The joystick housing of a powered wheelchair is split in two. Design the lower half, which holds it on the right arm. The origin is the top face at the stick.

- The arm ends in a downward-open steel channel, 22.3 mm wide outside and 18.5 inside, its top 16 mm down. It enters from behind and stops 22 mm behind the stick. Two M5 bolts cross it, 31 and 65 mm behind the stick and 27.5 mm down. Its sides are 19 mm deep; from 72 mm behind the stick they reach further down, past the housing's floor, to hold the front leg. A wooden armrest, 30 mm wide and 14 mm thick, lies on the channel and begins 46 mm behind the stick.
- The upper half carries the joystick, which reaches 31 mm down. The joint lies 9 mm down and rises toward the front. Four 2.9 mm screws cross it, two 36 mm ahead of the stick and 13 mm either side, two 48 mm behind it and 22 mm either side. Round each, the upper half has a spigot 5.6 mm across and 1.5 mm long.
- A stereo camera, 62 x 11 x 6 mm with 7 mm lenses 48 mm apart, looks ahead. A speaker, 36 x 22 mm, sits below it.
- Three leads of 4.5 to 6 mm leave at the rear and may get pulled.
- A rider may lean on the housing with 200 N at the stick.
- Splashes. Five a year.

Channel seat, camera, speaker and lead exit all want their own shapes in one shell. Printed PA12 gives them without a mould, with 2.5 mm walls and a width of 74 mm.

The arm's channel slides into a slot with 0.2 mm of play a side. Nylon fills the channel's inside too, so the bolts can't squeeze it shut. Leaning with 200 N loads the front bolt with 200 x (34 + 31) / 34 = 382 N, about 3 MPa on the nylon round it. The nuts drop into slots, so one tool does up the bolts.

Four screws hold the upper half. The rear holes locate it; the front ones are slots 0.8 mm longer than wide, which take up the prints' scatter.

The sloping front has two 7.4 mm holes for the lenses and an opening for the speaker. At the rear the leads pass a slot and are tied to a tongue, which takes their pull. A 3 mm hole in the floor drains the front and the right side. On the left the two bolt bosses reach the outer wall and dam the floor: as drawn, water can stand 18 mm deep between them and behind the rear one. Before the part is made, it needs two more 3 mm holes through the floor, 30 mm to the left of the stick and 48 and 76 mm behind it.

The model, in build123d:

```python
"""Joystick tub."""

from build123d import *

SIDES = (-1, 1)
HIGH = (Align.CENTER, Align.CENTER, Align.MAX)
UP = Vector(0, 0, 1)
TUBE = 17.462
HALF = TUBE / 2
PLAY = 0.2  # a side, wherever a printed face fits another piece
CLEAR = {3: 3.4, 4: 4.5, 5: 5.5, 6: 6.6}
TAPPING_CLEAR = 3.3
LEG_X = 250
CHANNEL_HALF = HALF + 2.4
CHANNEL_TOP = 585
CHANNEL_FRONT = -362
CHANNEL_T, CHANNEL_R = 1.9, 3
CHANNEL_IN = 2 * (CHANNEL_HALF - CHANNEL_T)
ARM_W = 30
ARM_FRONT = -388
ARM_NOSE_R = 10
HORN_FRONT, HORN_H, HORN_BOLTS, HORN_BOLT_DROP = -412, 19, (-403, -369), 11.5  # the right channel runs on into the joystick housing
POD = Vector(-LEG_X, -434, 601)
POD_W, POD_WALL, POD_CORNER_R = 74, 2.5, 15
POD_SIDE = [(97, 0), (-36, 0), (-77, 40), (-97, 33), (-87, 14), (-20, -39), (80, -39), (97, -28)]
POD_SEAM = [(100, -9), (-40, -9), (-80, 30), (-105, 30)]
POD_SCREWS = [(k * x, y) for k in SIDES for x, y in ((13, -36), (22, 48))]
POD_SLOT = 0.8  # the tub's rear holes locate the top; its front ones are slots, so much longer than wide
HORN_SEAT, HORN_BOSS_X, HORN_GRIP = (19, -13.5), -25, 16  # front and top of the block round the channel, far end of its bosses, the bolts' heads and nuts
LENS_X = 24


def side_face(a, b, share=0.5):
    """The outer face of the joystick housing between two corners of its side view."""
    (y0, z0), (y1, z1) = POD_SIDE[a], POD_SIDE[b]
    return Plane((0, y0 + (y1 - y0) * share, z0 + (z1 - z0) * share), (-1, 0, 0), (0, z1 - z0, y0 - y1))


NOSE = side_face(3, 4, 0.58)
CHIN = side_face(4, 5, 0.42)


def bore(point, axis, d, depth):
    """Cuts a hole from a point, along an axis."""
    add(Solid.make_cylinder(d / 2, depth, Plane(point, z_dir=axis)), mode=Mode.SUBTRACT)


POD_NOSE_Y, POD_FLOOR = ARM_FRONT - POD.Y, CHANNEL_TOP - POD.Z
POD_BOLTS = [(y - POD.Y, POD_FLOOR - HORN_BOLT_DROP) for y in HORN_BOLTS]


def pod_body(inset):
    with BuildPart() as pod:
        with BuildSketch(Plane.YZ) as side:
            Polygon(*POD_SIDE, align=None)
            if inset:
                offset(amount=-inset, kind=Kind.INTERSECTION)
            fillet(side.vertices(), 4.5 - inset)
        extrude(amount=POD_W / 2 - inset, both=True)
        if not inset:
            fillet(pod.faces().filter_by(Axis.X).edges(), 2)
        with BuildSketch():
            with Locations((0, POD_SIDE[0][0] + 0.5 - inset)):
                RectangleRounded(POD_W + 1 - 2 * inset, 250, POD_CORNER_R - inset, align=(Align.CENTER, Align.MAX))
        extrude(amount=60, both=True, mode=Mode.INTERSECT)
    return pod.part


def pod_half(way):
    """The hollow housing above (1) or below (-1) its seam, with the pocket for the arm."""
    with BuildPart() as room:
        add(pod_body(POD_WALL))
        with Locations((0, POD_NOSE_Y - 3, 0)):
            Box(ARM_W + 6, 100, 100, align=(Align.CENTER, Align.MIN, Align.CENTER), mode=Mode.SUBTRACT)
    with BuildPart() as half:
        add(pod_body(0))
        add(room.part, mode=Mode.SUBTRACT)
        with BuildPart(mode=Mode.PRIVATE) as posts:
            with Locations([(x, y, 9) for x, y in POD_SCREWS]):
                Cylinder(4.6, 55, align=HIGH)
            add(pod_body(1), mode=Mode.INTERSECT)
        add(posts.part)
        with BuildSketch(Plane.XY.offset(POD_FLOOR)):
            with Locations((0, POD_NOSE_Y - 0.3)):
                RectangleRounded(ARM_W + 0.6, 100, ARM_NOSE_R, align=(Align.CENTER, Align.MIN))
        extrude(amount=30, mode=Mode.SUBTRACT)
        with Locations((0, CHANNEL_FRONT - POD.Y - 1, 0)):
            Box(2 * CHANNEL_HALF + 0.7, 100, 100, align=(Align.CENTER, Align.MIN, Align.CENTER), mode=Mode.SUBTRACT)
        with BuildSketch(Plane.YZ):
            with BuildLine():
                Polyline(*POD_SEAM, (POD_SEAM[-1][0], way * 60), (POD_SEAM[0][0], way * 60), close=True)
            make_face()
        extrude(amount=POD_W, both=True, mode=Mode.INTERSECT)
    return half.part


POD_EXIT, TONGUE, LEAD_TIE_Y = (-24, -19.5), (3, 16.8), 86

seam = POD_SEAM[0][1]
with BuildPart() as tub:
    add(pod_half(-1))
    with Locations((0, *HORN_SEAT)):  # it slides on the arm's steel channel, and two bolts cross both
        Box(ARM_W + 6, POD_NOSE_Y - 2 - HORN_SEAT[0], 24, align=(Align.CENTER, Align.MIN, Align.MAX))
    with BuildSketch(Plane.YZ.offset(HORN_BOSS_X)), Locations(POD_BOLTS):
        Rectangle(15, 19)
    extrude(amount=-HORN_BOSS_X - ARM_W / 2)
    with BuildSketch(Plane.YZ.offset(ARM_W / 2)), Locations(POD_BOLTS):
        Rectangle(15, 19)
    extrude(amount=(POD_W - ARM_W) / 2 - 1)
    with BuildSketch(Plane.XZ.offset(POD.Y - HORN_FRONT + 0.5)):
        with Locations((0, POD_FLOOR + PLAY)):
            Rectangle(2 * (CHANNEL_HALF + PLAY), HORN_H + 2 * PLAY, align=(Align.CENTER, Align.MAX))
        with Locations((0, POD_FLOOR - CHANNEL_T - PLAY)):
            RectangleRounded(CHANNEL_IN - 2 * PLAY, 2 * HORN_H, CHANNEL_R, align=(Align.CENTER, Align.MAX), mode=Mode.SUBTRACT)
    extrude(amount=HORN_FRONT - CHANNEL_FRONT - 1, mode=Mode.SUBTRACT)
    for y, z in POD_BOLTS:
        bore((HORN_BOSS_X, y, z), (1, 0, 0), CLEAR[5], POD_W / 2 - HORN_BOSS_X)
        bore((HORN_GRIP, y, z), (1, 0, 0), 10.5, POD_W / 2)
        with Locations((-HORN_GRIP, y, z - 4.8)):  # the nut drops into this slot
            Box(6.4, 8.3, 24, align=(Align.MAX, Align.CENTER, Align.MIN), mode=Mode.SUBTRACT)
    bore((0, 0, POD_SIDE[5][1]), UP, 3, POD_WALL)  # a drain
    for x, y in POD_SCREWS:
        for z, d, depth in ((seam, 6, 1.8), (seam, TAPPING_CLEAR, 6), (seam - 4, 6.2, 40)):  # for the top's spigot, the screw and its head
            with BuildSketch(Plane.XY.offset(z)), Locations((x, y)):
                if y > 0:
                    Circle(d / 2)
                else:
                    SlotCenterToCenter(POD_SLOT, d, rotation=90)
            extrude(amount=-depth, mode=Mode.SUBTRACT)
    with BuildSketch(Plane.XZ.offset(-POD_SIDE[0][0] - 1)):  # the leads leave here
        with Locations(POD_EXIT):
            SlotOverall(18, 8, rotation=90)
    extrude(amount=12, mode=Mode.SUBTRACT)
    with Locations((POD_EXIT[0] - 4, LEAD_TIE_Y - 4, POD_EXIT[1])):  # they are tied to this tongue, which takes their pull
        Box(TONGUE[0], 11.5, TONGUE[1], align=(Align.MAX, Align.MIN, Align.CENTER))
    with Locations(NOSE), Locations([(k * LENS_X, 0) for k in SIDES]):
        Cylinder(3.7, 2 * POD_WALL + 1, mode=Mode.SUBTRACT)
    with BuildSketch(CHIN):
        SlotOverall(28, 16)
    extrude(amount=POD_WALL + 0.5, both=True, mode=Mode.SUBTRACT)

result = tub.part
```
